- Foot of the upright that guides a robot's lifting column. It stands on a 10 mm steel deck and must be removable.
- Datum: the column's axis (x = y = 0) and the deck's top.
- On it stand an upright plate, 250 mm wide, from y = 159 to 174 mm, and two ribs 12 mm thick at x = ±57 mm, back to y = 344 mm.
- Two rail seats, 23 mm wide at x = ±85 mm in the plane y = 160 mm, are finish-cut down the upright's full height once it is joined to the foot. The cutter must run out at the bottom.
- A screw bearing's housing, 52 mm square with four M5 screws on Ø50, sits at y = 240 mm.
- The carriage comes down to 6 mm above the foot at y = 109 to 121 mm. Its guide blocks run behind that, at x = ±61 to ±109 mm.
- Load: 1100 Nm tilting any way, and 1.2 kN down at the column's axis.
- 60 a year.

Tilting is what loads this foot, so it is a broad plate: 270 × 250 mm, 15 mm thick, laser-cut from S235 and welded to the upright. It reaches from y = 100 to 350 mm, with toes in front of the upright as well as a long heel under the ribs.

Six M10 screws go into threads in the deck. Tilting forward about the toes, 1100 Nm plus 1.2 kN × 0.1 m puts about 2.1 kN on each rearmost screw. The front pair stands at x = ±40, y = 135 mm. Their heads are taller than the carriage's 6 mm gap, but there they lie behind its plate and between its blocks.

The toes would stop the cutter, so each has a slot 30 mm wide under its rail, open to the front and reaching y = 163 mm. The tool runs out 3 mm behind the seat's plane. The bearing housing gets four M5 threads, drilled after welding and measured from the finished rail seats. They place the housing only roughly, as its 6.5 mm holes leave it 0.75 mm of play each way. Its screws are tightened with the carriage at the bottom, where the nut brings the housing in line, so that the screw runs parallel to the rails.

CAD program (FreeCAD, mm):

```python
"""Tower foot. Its toes are short and are slotted under the rails, so that the cutter runs out of the rail seats with its collet above them."""

import math
import FreeCAD as App
import Part
from FreeCAD import Vector

TOWER_FOOT_T = 15
TOWER_FOOT_Y = (100, 350)
TOWER_X = 125
CUTTER_WAY = 30
TOWER_BOLTS = [(s * x, y) for s in (-1, 1) for x, y in ((40, 135), (102, 215), (102, 325))]
RAIL_X = 85
RAIL_Y = 160
SCREW_Y = 240
LOWER_BEARING_BOLTS = (50, 4)
METRIC = {2.5: (0.45, 2.9, 4.5, 2), 3: (0.5, 3.4, 5.5, 2.5), 4: (0.7, 4.5, 7, 3), 5: (0.8, 5.5, 8.5, 4), 6: (1, 6.6, 10, 5), 8: (1.25, 9, 13, 6), 10: (1.5, 11, 16, 8), 12: (1.75, 13.5, 18, 10), 16: (2, 17.5, 24, 14), 20: (2.5, 22, 30, 17)}


def polar(r, degrees):
    return r * math.cos(math.radians(degrees)), r * math.sin(math.radians(degrees))


def circle(d, count, start=0):
    return [polar(d / 2, start + 360 * k / count) for k in range(count)]


def oblong(x0, x1, y0, y1, r, thickness):
    """A slab on the XY plane with its upright edges rounded."""
    box = Part.makeBox(x1 - x0, y1 - y0, thickness, Vector(x0, y0, 0))
    return box.makeFillet(r, [e for e in box.Edges if e.BoundBox.ZLength > thickness / 2])


def drill(points, d, depth):
    return [Part.makeCylinder(d / 2, depth, Vector(x, y, TOWER_FOOT_T - depth)) for x, y in points]


def clear(points, m, depth):
    return drill(points, METRIC[m][1], depth)


plate = oblong(-TOWER_X - 10, TOWER_X + 10, *TOWER_FOOT_Y, 10, TOWER_FOOT_T)
cutters = []
for x in (-RAIL_X, RAIL_X):
    cutters.append(oblong(x - CUTTER_WAY / 2, x + CUTTER_WAY / 2, 0, RAIL_Y + 3, 3, TOWER_FOOT_T))
cutters += clear(TOWER_BOLTS, 10, TOWER_FOOT_T)
cutters += drill([(x, SCREW_Y + y) for x, y in circle(*LOWER_BEARING_BOLTS, 45)], 5, TOWER_FOOT_T)

result = plate.cut(cutters)
Part.show(result)
```
